Design the arm that carries the left gearmotor and wheel of a delivery robot and lets them move up and down.

Datum: the axle, at the gearhead's outboard face.
- Gearhead: 80 mm square, centred 15 mm above the axle; four M5 threads on a 94 mm circle about that centre; a 34 mm pilot round the shaft.
- Hinge: 10 mm pin, 130 mm forward and 54 mm down, in flanged bushes (14 mm outside, 6 mm long, flange 1.5 mm). The fork's jaws are 6 mm outboard and 54 mm inboard.
- Spring: 28 mm outside, 66 mm forward, 24 mm inboard, its foot 70 mm down. An M6 screw from above holds its post.
- Two fork screws, 98 mm forward, 14 and 34 mm inboard, are driven from below.
- The tyre starts 20 mm outboard; stay within 80 mm below the axle.

The tyre, centred 40 mm outboard, brings up to 300 N upward and 80 N sideways. Swing is about 5° each way. 150 a year.

The tyre runs outboard of the hinge, so the arm must resist twist as well as lift. I make it from one 4 mm S235 blank with two bends: an upright cheek on the gearhead's face, a floor turned inboard, and an ear turned up at the floor's inner edge.

The cheek's front end is the second ear. The ears measure 56 mm over their outer faces, so with two 1.5 mm bush flanges the arm has 0.5 mm of play at each jaw. The 14 mm bush seats are reamed in line after bending.

The floor runs from the spring to the hinge. It takes the spring's foot and ties the cheek to the inner ear, so side loads reach both bushes. An 8.7 mm hole takes an M6 clinch nut for the spring post. Two 13 mm holes let the fork screws through from below.

A 34.5 mm hole clears the gearhead's pilot. Zinc plating finishes it.

The model, in build123d:

```python
"""Left swing arm."""

import math
from functools import cache
from build123d import *

SIDES = (1, -1)  # the two signs that place holes in pairs about a middle
FACE_X = 160
TYRE_D = 200
AXLE_Z = TYRE_D / 2
MOTOR_SQUARE, MOTOR_R, MOTOR_PCD, SHAFT_OFFSET = 80, 6, 94, 15  # 80 mm frame gearhead; its own ball bearings carry the wheel
PILOT = (34, 6)
MOTOR_SCREWS = [(x * MOTOR_PCD / math.sqrt(8), SHAFT_OFFSET + y * MOTOR_PCD / math.sqrt(8)) for x in SIDES for y in SIDES]
SWING_T, SWING_FLOOR, SWING_EAR, SCREW_WAY = 4, 26, 14, 13  # the nearer pivot screws pass through the floor
PIVOT_Y = 130
PIVOT_Z = 46
PIVOT_W = 36
PIVOT_SPAN = 56
BUSH = (14, 6, 18, 1.5)
PIVOT_X = FACE_X + SWING_T - PIVOT_SPAN / 2
FORK_STATIONS = (98, 160)
FORK_PITCH = 20
SPRING_Y = 66
CLEAR = {3: 3.4, 4: 4.5, 5: 5.5, 6: 6.6, 8: 9}
CLINCH = {3: (4.2, 6.3, 1.5), 5: (6.4, 8.7, 2), 6: (8.7, 11, 4)}
DOWN = (Align.CENTER, Align.CENTER, Align.MAX)
X = Vector(1, 0, 0)
Z = Vector(0, 0, 1)


def facing(at, way):
    """A place at a point, its z axis pointing that way."""
    return Plane(at, z_dir=way).location


def bore(d, depth, *places):
    """Holes that go down from each place."""
    with Locations(*places):
        Cylinder(d / 2, depth, align=DOWN, mode=Mode.SUBTRACT)


def folded(plane, width, thick, *points):
    """A strip bent through the corners of its middle line, at an inside radius of one thickness."""
    points = [Vector(p) for p in points]
    lefts = [Z.cross(b - a).normalized() for a, b in zip(points, points[1:])]
    mitres = [(a + b) * (thick / 2 / (1 + a.dot(b))) for a, b in zip(lefts[:1] + lefts, lefts + lefts[-1:])]
    with BuildSketch() as section:
        Polygon(*(p + m for p, m in zip(points, mitres)), *[p - m for p, m in zip(points, mitres)][::-1], align=None)
        for p, m, a, b in zip(points[1:], mitres[1:], lefts, lefts[1:]):
            inward = m * math.copysign(1, a.cross(b).Z)
            fillet(section.vertices().sort_by_distance(p + inward)[0], thick)
            fillet(section.vertices().sort_by_distance(p - inward)[0], 2 * thick)
    extrude(plane * section.sketch, width / 2, both=True)


@cache
def make_right_swing_arm():
    """Its origin is the axle, on the gearhead's face; the floor carries the spring and stiffens the cheek against side loads."""
    floor, pin, half = SWING_FLOOR + SWING_T / 2 - AXLE_Z, PIVOT_Z - AXLE_Z, PIVOT_W / 2
    relief, low, high = floor + 2.5 * SWING_T, SHAFT_OFFSET - MOTOR_SQUARE / 2 - 2, SHAFT_OFFSET + MOTOR_SQUARE / 2 + 2
    side, ear, mid = MOTOR_SQUARE / 2 + 2, pin + SWING_EAR, SWING_T / 2
    with BuildPart() as arm:
        with BuildSketch(Plane.YZ) as cheek:
            Polygon((-side, low), (side - half, relief), (PIVOT_Y + half, relief), (PIVOT_Y + half, ear), (PIVOT_Y - PIVOT_W, ear), (side, high), (-side, high), align=None)
            fillet([v for v in cheek.vertices() if v.X < PIVOT_Y], MOTOR_R)
            Circle(PILOT[0] / 2 + 0.25, mode=Mode.SUBTRACT)
            with Locations(*MOTOR_SCREWS):
                Circle(CLEAR[5] / 2, mode=Mode.SUBTRACT)
        extrude(amount=SWING_T)
        inner = SWING_T - PIVOT_SPAN + mid
        folded(Plane.XZ.offset(-PIVOT_Y), PIVOT_W, SWING_T, (mid, ear), (mid, floor), (inner, floor), (inner, ear))
        folded(Plane.XZ.offset(half - (SPRING_Y + PIVOT_Y) / 2), PIVOT_Y - SPRING_Y, SWING_T, (mid, pin), (mid, floor), (inner + 1.5 * SWING_T, floor))
        bore(SCREW_WAY, SWING_T, *(Pos(PIVOT_X - FACE_X + s * FORK_PITCH / 2, FORK_STATIONS[0], floor + mid) for s in SIDES))
        bore(CLINCH[6][0], SWING_T, Pos(PIVOT_X - FACE_X, SPRING_Y, floor + mid))
        bore(BUSH[0], PIVOT_SPAN, facing((SWING_T, PIVOT_Y, pin), X))
    return arm.part


result = mirror(make_right_swing_arm(), Plane.YZ)
```
